This rod carries the stroke of a hand drive, 50.8 mm, through a bellows to a lever in ultra-high vacuum. Datum is the lower pin.

- Lower end: a 6 mm pin and two links, their inner faces 9 mm apart. With the valve shut, the edge of an 8 mm thick lever crosses the rod's axis 10.6 mm below the pin and rises at 33° to one side.
- Guide: a dry bronze bush, bored 16 mm and then pressed in, which shrinks it slightly.
- Bellows: its end cap, 3 mm thick with a 16 mm bore, is welded on just below the drive nut. It must not carry the drive's force.
- Drive nut: seats 145.6 mm above the pin, with a 16 mm bore and an M6 cross screw 10 mm above the seat, square to the lower pin. The nut's cross hole is plain, 6.1 mm.

A jammed gate puts 5.5 kN along the rod and an estimated 2.3 kN sideways at the pin, 47 mm below the bush. Bake 250 °C, 50,000 cycles, 600 a year.

Bending below the bush sets the material. A jam gives 2.3 kN x 47 mm = 108 Nm, which is 274 MPa on a 15.9 mm rod, and 5.5 kN along it adds 28. 316L would stay bent; 17-4PH has ample strength, even aged soft. The rod is turned, then its flats and cross holes are made.

- **Sliding length:** 15.9 mm, which keeps play after pressing has narrowed the bush.
- **Shoulder:** 21 mm across and 1.5 mm thick. The nut pushes on its top and the bellows cap is welded beneath, so the cap's weld carries none of the drive's force. The seat sees 5.5 kN/145 mm² = 38 MPa.
- **Lower flats:** 8 mm apart, leaving each link 0.5 mm free.
- **Nose:** the rod ends 7 mm below the pin. At its flank the shut lever comes within 5.5 mm of the pin's height, so a square corner would hit it. A 4 mm chamfer clears it.
- **Top:** 15.95 mm, a close fit in the nut, cross-drilled 5 mm and tapped M6. The nut's cross hole is plain, so this thread is what holds the screw.

CAD program (build123d, mm):

```python
"""Stem. The nut pushes on top of its shoulder; the bellows cap is welded below it and carries none of that load."""

from math import acos, atan2, cos, degrees, hypot, radians, sin, sqrt
from build123d import *

RUNNING = 0.05
FLANGE_D = 202.5
AXIS = FLANGE_D / 2
MOUTH = AXIS + 312
RIM_T = 11.5
LAND_SUNK = 0.4
GASKET_T = 1.5
BONNET_T = 12
BONNET_Z = MOUTH + RIM_T + GASKET_T - 2 * LAND_SUNK
STEM_X = 25
PAD_H = 5
BASE_Z = BONNET_Z + BONNET_T + PAD_H
BASE_H = 27
FOOT_Z = BASE_Z + BASE_H
BOSS_H = 147
TRAVEL = 169
OVERRUN = 9
CARRIAGE_T = 8
LUG_X = -24
LUG_Z = 93
PIVOT = (56, AXIS + 264)
LEVER_L = 132
KNEE_L = 40
KNEE_ANGLE = 25
LINK_L = 60
STEM_LINK_L = 22
LINK_W = 14
PIN_D = 6
STEM_D = 16
SHOULDER_D = 21
SHOULDER_L = 1.5
FLAT_H = 8
STEM_NOSE = 4
NUT_LOW = 20
COLLAR_H = 10
THRUST_H = 2
LINER_L = 8.5
LINER_RIM = 1.5
GLAND_L = 9
GLAND_NOSE = 3.5
END_PLAY = 0.2
COLLAR_Z = BOSS_H - GLAND_L - GLAND_NOSE - THRUST_H - COLLAR_H
LINER_Z = COLLAR_Z - END_PLAY - LINER_RIM


def linkage(lift):
    """The lever's droop, its knee and tip, and the height of the stem's pin, with the carriage so far above its locked place."""
    dx, dz = PIVOT[0] - LUG_X, PIVOT[1] - (AXIS + LUG_Z + lift)
    reach = hypot(dx, dz)
    droop = atan2(dz, dx) - acos((LEVER_L**2 + reach**2 - LINK_L**2) / (2 * LEVER_L * reach))
    knee, tip = [(PIVOT[0] - r * cos(a), PIVOT[1] - r * sin(a)) for r, a in ((KNEE_L, droop - radians(KNEE_ANGLE)), (LEVER_L, droop))]
    return degrees(droop), knee, tip, knee[1] + sqrt(STEM_LINK_L**2 - (knee[0] - STEM_X) ** 2)


STEM_SHUT = linkage(0)[3]
STROKE = round(linkage(TRAVEL + OVERRUN)[3] - STEM_SHUT, 1)
NUT_SHUT = LINER_Z - LINER_L - NUT_LOW - STROKE
NUT_SEAT = round(FOOT_Z + NUT_SHUT - STEM_SHUT, 1)
SHOULDER_Z = NUT_SEAT - SHOULDER_L
CROSS_Z = NUT_LOW / 2


def turned(*profile):
    """A solid of revolution about Z from (radius, z) corners."""
    with BuildPart(mode=Mode.PRIVATE) as piece:
        with BuildSketch(Plane.XZ):
            Polygon(*profile, align=None)
        revolve(axis=Axis.Z)
    return piece.part


slide, top = STEM_D / 2 - RUNNING, (STEM_D - RUNNING) / 2  # pressing the bush in takes nearly half of the sliding play
with BuildPart() as stem:
    add(turned((0, -LINK_W / 2), (slide, -LINK_W / 2), (slide, SHOULDER_Z), (SHOULDER_D / 2, SHOULDER_Z),
               (SHOULDER_D / 2, NUT_SEAT), (top, NUT_SEAT), (top, NUT_SEAT + NUT_LOW), (0, NUT_SEAT + NUT_LOW)))
    chamfer(stem.edges().sort_by(Axis.Z)[-1], 0.5)
    chamfer(stem.edges().sort_by(Axis.Z)[0], STEM_NOSE)  # clears the lever
    with GridLocations(0, CARRIAGE_T + STEM_D, 1, 2):  # flats for the links
        Box(STEM_D, STEM_D, 2 * FLAT_H, mode=Mode.SUBTRACT)
    with Locations(Plane.XZ):
        Hole(PIN_D / 2)
    with Locations(Plane.YZ), Locations((0, NUT_SEAT + CROSS_Z)):
        Hole(6 / 2)  # tapped M6, drawn without its thread

result = stem.part
```
